Our underwater drives need a body for their frameless motor, six a year. Datum is the gear head's mounting face; depths run towards the motor.

- Gear head: 60 mm bore; four M3 threads on a 69 mm circle at 45°; 3.2 mm air ways at 120° and 240° and a sensor lead at 0°, all 32.5 mm from the axis.
- Stator: 50 mm across, 9.7 to 17.7 deep, windings 4 mm further each way; its leads leave sideways at 0°, 20.2 deep.
- Rotor's front bearing: 16 mm across, 4.5 deep to 0.5 proud.
- Reducer hub: 18.8 mm across, down to 2.4 proud; the reducer's ring, 43.3 mm inside, fills the gear head's bore from 7 proud.
- End shield: 26.5 deep, 50 mm pilot; M3 screws on a 56 mm circle at 30°, 150°, 270°, and studs midway, 2 mm proud.

An 80 mm bore surrounds it. Torque peaks at 0.45 N m. It runs in oil, upright or lying with 240° uppermost, must shed heat and trap no air.

Heat decides the material: 6061 carries it from the windings to the oil, and 0.45 N m asks little of its strength. The stator bore, 50.05 mm for bonding, and the bearing's seat are turned in one chucking, so the rotor runs true in the stator.

The body is 62 mm outside. Its 6 mm wall takes the end shield's M3 threads with about 1.5 mm left on each side.

A 76 mm flange, 4 mm thick, passes the 80 mm bore and takes the gear head's four screws. A 59.96 mm pilot, 2.5 mm high, centres the housing there. A 22 mm recess in its face clears the reducer's hub.

For air, two 3.2 mm holes lead from above the windings through the roof, and two notches in the flange open the gear head's air ways. Three 3.4 mm holes clear the end shield's studs. Two 4.5 mm holes pass the sensor lead and the motor's leads.

Lying, these alone would leave two bubbles. Round the windings by the end shield, one up to 7.5 mm high would stay above the stator's 35 mm bore, as the lead hole there lies below the axis. A 3.2 mm hole through the wall at 240°, 20.2 mm from the gear head's face, lets it out. A second, over 8 mm high, would stay in the gear head's bore between the pilot and the reducer's ring, as the air way lies outside that bore. So the notch at 240° runs on inwards, through flange and pilot, to 28 mm from the axis, 2 mm below the bore's crown.

The model, in CadQuery:

```python
"""Motor housing. The gear head's mounting face lies at z = 53.5, and depths run towards -z."""

import math
import cadquery as cq

MOTOR_BOLT_R = 28
MOTOR_Z = 27
MOTOR_D = 62
MOTOR_FLANGE_Z = 49.5
MOTOR_FLANGE_D = 76
MOTOR_FLANGE_R = 34.5
MOTOR_PILOT_L = 2.5
MOTOR_RECESS_Z = 55
STATOR_D = 50
STATOR_Z = 35.8
STACK = 8
ROTOR_BEARING = (8, 16, 5)
FRONT_BEARING_Z = 49
GEAR_HEAD_Z = 53.5
SPLINE_D = 60
LEAD_R = 32.5
AIR_WAY = 3.2
AIR_WAY_TURNS = (120, 240)
AIR_NOTCH = 5
LONG_NOTCH_R = 28  # the notch at 240 degrees runs in to here, below the crown of the gear head's bore
MOTOR_AIR_R = 22
CLEAR = {3: 3.4, 4: 4.5, 5: 5.5, 6: 6.6, 8: 9, 10: 11}


def polar(r, angle, z=0):
    return cq.Vector(r * math.cos(math.radians(angle)), r * math.sin(math.radians(angle)), z)


def level(z):
    return cq.Workplane("XY", origin=(0, 0, z))


def radial(r, z, angle=0):
    """A workplane that faces outwards at this radius."""
    return cq.Workplane(cq.Plane(origin=polar(r, angle, z), xDir=(0, 0, 1), normal=polar(1, angle)))


def section(*corners):
    """Half section of a turned piece from its corners: (diameter, z), or (diameter, z, chamfer)."""
    points, spots = [], [cq.Vector(c[0] / 2, c[1], 0) for c in corners]
    for k, (corner, spot) in enumerate(zip(corners, spots)):
        sides = (spots[k - 1], spots[(k + 1) % len(spots)])
        points += [spot + (side - spot).normalized() * corner[2] for side in sides] if len(corner) > 2 else [spot]
    return cq.Workplane("XZ").polyline([(p.x, p.y) for p in points]).close()


def rim_slot(r, wide, turn, z, depth):
    """A slot that runs out to a rim from a round end on this radius."""
    return level(z).center(r + wide, 0).slot2D(3 * wide, wide).extrude(-depth).rotate((0, 0, 0), (0, 0, 1), turn)


pilot, top, bore = SPLINE_D - 0.04, GEAR_HEAD_Z + MOTOR_PILOT_L, STATOR_D + 0.05
lip = FRONT_BEARING_Z + ROTOR_BEARING[2]

SHORT_NOTCH = rim_slot((MOTOR_D + AIR_NOTCH + 0.4) / 2, AIR_NOTCH, AIR_WAY_TURNS[0], GEAR_HEAD_Z, GEAR_HEAD_Z - MOTOR_FLANGE_Z)
LONG_NOTCH = rim_slot(LONG_NOTCH_R + AIR_NOTCH / 2, AIR_NOTCH, AIR_WAY_TURNS[1], top, top - MOTOR_FLANGE_Z)

housing = section(
    (bore, MOTOR_Z, 0.5), (MOTOR_D, MOTOR_Z, 0.3), (MOTOR_D, MOTOR_FLANGE_Z),
    (MOTOR_FLANGE_D, MOTOR_FLANGE_Z, 0.3), (MOTOR_FLANGE_D, GEAR_HEAD_Z, 0.3),
    (pilot, GEAR_HEAD_Z), (pilot, top, 0.3),
    (22, top), (22, MOTOR_RECESS_Z), (13.5, MOTOR_RECESS_Z), (13.5, lip),
    (ROTOR_BEARING[1], lip), (ROTOR_BEARING[1], FRONT_BEARING_Z, 0.3),
    (48, FRONT_BEARING_Z), (48, STATOR_Z + STACK), (bore, STATOR_Z + STACK),
).revolve(360, (0, 0, 0), (0, 1, 0))

flange_t = GEAR_HEAD_Z - MOTOR_FLANGE_Z
housing = (
    housing
    .cut(level(MOTOR_FLANGE_Z).polarArray(MOTOR_FLANGE_R, 45, 360, 4).circle(CLEAR[3] / 2).extrude(flange_t))
    .cut(level(MOTOR_Z).polarArray(MOTOR_BOLT_R, 30, 360, 3).circle(3 / 2).extrude(8))
    # room for the end shield's studs
    .cut(level(MOTOR_Z).polarArray(MOTOR_BOLT_R, 90, 360, 3).circle(CLEAR[3] / 2).extrude(3))
    # from over the windings
    .cut(level(top).pushPoints([polar(MOTOR_AIR_R, turn) for turn in AIR_WAY_TURNS])
         .circle(AIR_WAY / 2).extrude(FRONT_BEARING_Z - top))
    .cut(SHORT_NOTCH)  # under the gear head's air way
    .cut(LONG_NOTCH)  # under the other, and through the pilot from the gear head's bore
    # the sensor lead
    .cut(level(MOTOR_FLANGE_Z).center(LEAD_R + 1, 0).circle(4.5 / 2).extrude(flange_t))
    # the phase leads
    .cut(radial(MOTOR_D / 2, STATOR_Z - 2.5).circle(4.5 / 2).extrude(8, both=True))
    # when lying, from round the windings by the end shield
    .cut(radial(MOTOR_D / 2, STATOR_Z - 2.5, AIR_WAY_TURNS[1]).circle(AIR_WAY / 2).extrude(8, both=True))
)

result = housing
```
